- This drum holds a clock's mainspring and drives the train.
- Datum: the inner face of the front plate, z running back, and the barrel's own axis.
- Spring: 16 mm high, 0.34 mm thick, 1500 mm long, wound round a 13.5 mm core. It must give at least 6 turns. Its outer end hooks on to the barrel.
- Arbor: 6.96 mm journals at both ends of the barrel.
- It drives a pinion of 16 leaves, module 0.5, 25° involute, 8.85 mm over the tips, 28 mm away. The leaves span z = 16.5 to 21.5. The ratio is 6:1.
- Room: 24.9 mm from the axis, and z = 0 to 20.8.
- Torque: 0.55 N m wound, 1.2 N m if the key is forced.
- The spring must come out for cleaning. The shop has involute hobs only.
- 400 a year.

A 41 mm bore lets the spring lie in 13.1 coils when run down and 22.6 when wound, which gives 9.5 turns. The room inside is 16.5 mm high, so the 16 mm spring doesn't bind.

The body is turned from free-cutting brass and hobbed in one piece with its 96 teeth. They are 49.15 mm over the tips, within the room. Their roots, at 46.9 mm, stand above the 44 mm wall, so the hob runs out clear of it. The teeth are 3 mm wide. A forced key puts 1200 / 24 = 50 N on them, about 75 MPa at the root.

The wall is 1.5 mm thick. A 2 mm hole through it, at half the spring's height, takes a riveted hook, which sees 1200 / 20.5 = 59 N at worst. The closed end is 1.5 mm thick and bored 7 mm for the journal. The open end has a 42 mm seat, 1.5 mm deep, for a sprung-in lid that can be prised out.

CAD program (CadQuery, mm):

```python
"""Barrel."""

from math import acos, cos, degrees, pi, radians, sin, tan
import cadquery as cq


def polar(radius, angle, centre=(0, 0)):
    return (centre[0] + radius * cos(radians(angle)), centre[1] + radius * sin(radians(angle)))


TRAIN_FORM = (0.15, 25)
BACKLASH = 0.04
BARREL_MESH = (0.5, 96, 16, *TRAIN_FORM)


def wheel_of(mesh):
    return mesh[0], mesh[1], mesh[3], mesh[4]


def tip_d(module, count, shift, _):
    return module * (count + 2 + 2 * shift)


BARREL_BORE, BARREL_D, BARREL_ROOM, BARREL_TEETH, JOURNAL = 41, 44, (2, 18.5), (17, 20), 7
LID_D = 42
LID_T = 1.5
HOOK_HOLE = 2
HOOK_Z = sum(BARREL_ROOM) / 2


def teeth(module, count, shift, angle, span):
    """A gear between two heights, with a tooth on +x."""
    pressure = radians(angle)
    base, tip = module * count / 2 * cos(pressure), tip_d(module, count, shift, angle) / 2
    root = tip - 2.25 * module
    middle = (2 * root + tip) / 3

    def flank(r, side, turn):
        roll = acos(base / r)
        half = (pi / 2 + 2 * shift * tan(pressure) - BACKLASH / module) / count + tan(pressure) - pressure - tan(roll) + roll
        return polar(r, turn + side * degrees(half))

    gear = cq.Workplane("XY", origin=(0, 0, span[0])).moveTo(*flank(root, -1, 0))
    for k in range(count):
        turn = k * 360 / count
        if k:
            gear = gear.lineTo(*flank(root, -1, turn))
        gear = (
            gear.threePointArc(flank(middle, -1, turn), flank(tip, -1, turn))
            .lineTo(*flank(tip, 1, turn))
            .threePointArc(flank(middle, 1, turn), flank(root, 1, turn))
        )
    return gear.close().extrude(span[1] - span[0])


bottom = BARREL_ROOM[0] - LID_T

# lid recess, spring room and journal hole
inside = (
    cq.Workplane("XY", origin=(0, 0, bottom))
    .circle(LID_D / 2)
    .extrude(LID_T)
    .faces(">Z")
    .workplane()
    .circle(BARREL_BORE / 2)
    .extrude(BARREL_ROOM[1] - BARREL_ROOM[0])
    .faces(">Z")
    .workplane()
    .circle(JOURNAL / 2)
    .extrude(BARREL_TEETH[1] - BARREL_ROOM[1])
)

# hole for the spring hook, through the wall on -x
hook_hole = (
    cq.Workplane("YZ", origin=(-BARREL_D / 2, 0, HOOK_Z))
    .circle(HOOK_HOLE / 2)
    .extrude(3)
)

barrel = (
    cq.Workplane("XY", origin=(0, 0, bottom))
    .circle(BARREL_D / 2)
    .extrude(BARREL_TEETH[0] - bottom)
    .union(teeth(*wheel_of(BARREL_MESH), BARREL_TEETH))
    .cut(inside)
    .cut(hook_hole)
)

result = barrel
```
